Design the right-hand wall for every cubicle of a three-part indoor switchgear lineup, 1,800 a year; four shackles, two here at Y47/903 Z1560, lift up to 450 kg. With X inward from the outer face, Y back and Z up, in mm, it meets floor rails (M16, X20 Y87/856), floor pan (M6, X44 Y140/820), roof (Z1598; M6, X17 Y200/500/800), front wall (Y21.9; rivets X17 Z1010/1290/1570), door studs (Y20 X17 Z160/850), plinth (M6, X14.5 Z28) and rear wall (Y938; rivets X17 Z60/700/1060/1560). M6 screws fix an end wall (Y80 Z130/620/1120, Y853 Z30/196/361/649/858, Y314/602/833 Z1583, Y880 Z1412, Y821 Z1205) or reach the next cubicle's threads (Y105 Z190/850, Y820 Z250/850, Y200/720 Z1583); M6 studs carry shelf (Y200/760 Z1229), insulator rails (Y365 Z590/910, Y595 Z690/1010) and earthing brackets (Y88/812 Z496/544); coated live bars, 40 × 8, cross at Y250/480/710 Z1405–1413, 136 clear of metal, and a 30 × 4.8 earth link at Y48 Z58.

All four edges are folded inward, so the outer face lies flat against the next cubicle or the end wall. The front, rear and top flanges are 28 mm; the foot is 54 mm, because it takes both the rail bolts at 20 mm and the floor studs at 44 mm. The sheet is 1.9 mm galvanised DX51D, which alone holds not quite two turns of M6. Collars drawn 1.8 mm inward double that, so the sheet is punched before folding.

The busbar window is 796 × 306 mm. It leaves 136 mm behind the rear bar, 143 mm below the bars and more on the other sides. Every sheet has the holes for both insulator rails and for the earthing brackets, so one part serves all three cubicles.

If only two shackles pull, each takes 450 × 9.81 / 2 = 2.2 kN. The 19 mm pin that suits a 22 mm hole then bears on the sheet with 2,200 / (19 × 1.9) = 61 MPa, under a quarter of DX51D's least tensile strength of 270 MPa.

The part in CadQuery (millimetres):

```python
"""Right side sheet. Inward is -X here: the brief's X20 is x = -20."""

import cadquery as cq

WALL = 1.9
LINK = 4.76
CLEAR = {3: 3.4, 4: 4.5, 5: 5.5, 6: 6.6, 8: 9, 10: 11, 12: 13.5}
COLLAR_H = {4: 1.4, 6: 1.8}
RIVET_HOLE = 5
DEPTH = 940
HEIGHT = 1600
FRAME_Y = 20
REAR_Y, EAVE_Z = DEPTH - WALL, HEIGHT - WALL
SIDE_FLANGE, FOOT_FLANGE, FLANGE_HOLE_X = 28, 54, 17
ANCHOR_D, ANCHOR_X, ANCHOR_Y, ANCHOR_ROWS = 17, 20, 87, 769
ANCHOR_YS = (ANCHOR_Y, ANCHOR_Y + ANCHOR_ROWS)
END_SCREWS = [(80, z) for z in (130, 620, 1120)] + [(y, 1583) for y in (314, 602, 833)] + [(880, 1412), (821, 1205)] + [(853, z) for z in (858, 649, 361, 196, 30)]
COUPLINGS = [(105, 190), (105, 850), (200, 1583), (720, 1583), (820, 850), (820, 250)]  # screwed from the left cubicle, whose right side is in reach
SHACKLE_D, SHACKLE_YS, SHACKLE_Z = 22, (47, 903), 1560  # a cubicle is lifted by four shackles before its roof goes on
BUS_WINDOW_Y, BUS_WINDOW_Z = (70, 866), (1262, 1568)
FLOOR_STUD_X = 44
FLOOR_STUD_YS = (140, 820)
SILL_Z = 60
SHELF_STUD_YS = (200, 760)
SHELF_STUD_DROP = 19
WALL_Y = FRAME_Y + WALL
WALL_RIVET_ZS = (1010, 1290, 1570)
REAR_RIVET_ZS = (60, 700, 1060, 1560)  # clear of the pressure relief flaps in the rear wall
ROOF_SCREW_YS = (200, 500, 800)
PLINTH_SCREW = (14.5, 28)
DOOR_STUD_ZS = (160, 850)
SHAFT_Z = 1185
EPOXY = 12
SPLIT_V = 75
SHELF_Z = SHAFT_Z + SPLIT_V - EPOXY
DIVIDER_STUD_YS = (365, 595)
DIVIDER_STUD_V = 50
RING_POST_Z = 960
FEEDER_POST_Z = 640
EARTH_Y = 48
EARTH_BAR_W = 30
EARTHER_Z = 520
EARTHER_BRACKET_YS = (110, 790)
EARTHER_STUD_V = 24


def middle(span):
    return (span[0] + span[1]) / 2


def size(span):
    return span[1] - span[0]


def holes(plane, points, d, origin=(0, 0, 0), reach=4):
    """Holes that reach to both sides of the plane."""
    return cq.Workplane(plane, origin=origin).pushPoints(points).circle(d / 2).extrude(reach, both=True)


def cutout(y, z, w, h, r, reach=4):
    return cq.Workplane("XY").box(2 * reach, w, h).edges("|X").fillet(r).translate((0, y, z))


def collars(plane, points, d, t, origin):
    """Outsides of the tapped collars that are drawn out of a sheet, against the plane's normal."""
    return cq.Workplane(plane, origin=origin).pushPoints(points).circle((d + t) / 2).extrude(-COLLAR_H[d])


def channel(workplane, along, span, first, second, length, t):
    """A web with its outer face at x = 0 and a flange at each end of span. Inner radius t."""
    lo, hi = span
    return (
        workplane
        .polyline([(-first, lo), (0, lo), (0, hi), (-second, hi), (-second, hi - t), (-t, hi - t), (-t, lo + t), (-first, lo + t)])
        .close()
        .extrude(length)
        .edges("|" + along).edges(">>X[-2]").fillet(t)
        .edges("|" + along).edges(">X").fillet(2 * t)
    )


DIVIDER_STUDS = [(y, z + s * DIVIDER_STUD_V) for z in (RING_POST_Z, FEEDER_POST_Z) for y, s in zip(DIVIDER_STUD_YS, (-1, 1))]
EARTHER_STUDS = [(y + k * 22, EARTHER_Z + s * EARTHER_STUD_V) for y, k in zip(EARTHER_BRACKET_YS, (-1, 1)) for s in (-1, 1)]
ROOF_SEATS = [(-FLANGE_HOLE_X, y) for y in ROOF_SCREW_YS]
PLINTH_SEATS = [(-PLINTH_SCREW[0], PLINTH_SCREW[1])]

# the flanges stop short of the corners, where the bends would meet
sides = channel(
    cq.Workplane("XY", origin=(0, 0, 2 * WALL)), "Z",
    (FRAME_Y, REAR_Y), SIDE_FLANGE, SIDE_FLANGE, EAVE_Z - 4 * WALL, WALL,
)
foot_and_top = channel(
    cq.Workplane("XZ", origin=(0, REAR_Y - 2 * WALL, 0)), "Y",
    (0, EAVE_Z), FOOT_FLANGE, SIDE_FLANGE, REAR_Y - FRAME_Y - 4 * WALL, WALL,
)

sheet = (
    sides.union(foot_and_top)
    .cut(cutout(middle(BUS_WINDOW_Y), middle(BUS_WINDOW_Z), size(BUS_WINDOW_Y), size(BUS_WINDOW_Z), 30))
    .cut(cutout(EARTH_Y, SILL_Z - LINK / 2, EARTH_BAR_W + 3, 8, 1))  # passes the earth link
    .cut(holes("YZ", [(y, SHACKLE_Z) for y in SHACKLE_YS], SHACKLE_D))
    .cut(holes("YZ", [(y, SHELF_Z - SHELF_STUD_DROP) for y in SHELF_STUD_YS], 6))
    .cut(holes("XZ", [(-FLANGE_HOLE_X, z) for z in WALL_RIVET_ZS], RIVET_HOLE, (0, FRAME_Y, 0)))
    .cut(holes("XZ", [(-FLANGE_HOLE_X, z) for z in REAR_RIVET_ZS], RIVET_HOLE, (0, REAR_Y, 0)))
    .cut(holes("XZ", [(-FLANGE_HOLE_X, z) for z in DOOR_STUD_ZS], CLEAR[6], (0, FRAME_Y, 0)))
    .union(collars("XY", ROOF_SEATS, 6, WALL, (0, 0, EAVE_Z - WALL)))
    .cut(holes("XY", ROOF_SEATS, 6, (0, 0, EAVE_Z - WALL)))
    .union(collars("XZ", PLINTH_SEATS, 6, WALL, (0, WALL_Y, 0)))
    .cut(holes("XZ", PLINTH_SEATS, 6, (0, WALL_Y, 0)))
    .cut(holes("XY", [(-ANCHOR_X, y) for y in ANCHOR_YS], ANCHOR_D))
    .cut(holes("XY", [(-FLOOR_STUD_X, y) for y in FLOOR_STUD_YS], 6))
    .union(collars("YZ", END_SCREWS, 6, WALL, (-WALL, 0, 0)))  # take the end wall's screws
    .cut(holes("YZ", END_SCREWS, 6, (-WALL, 0, 0)))
    .cut(holes("YZ", COUPLINGS, CLEAR[6]))
    .cut(holes("YZ", EARTHER_STUDS + DIVIDER_STUDS, 6))
)

result = sheet
```
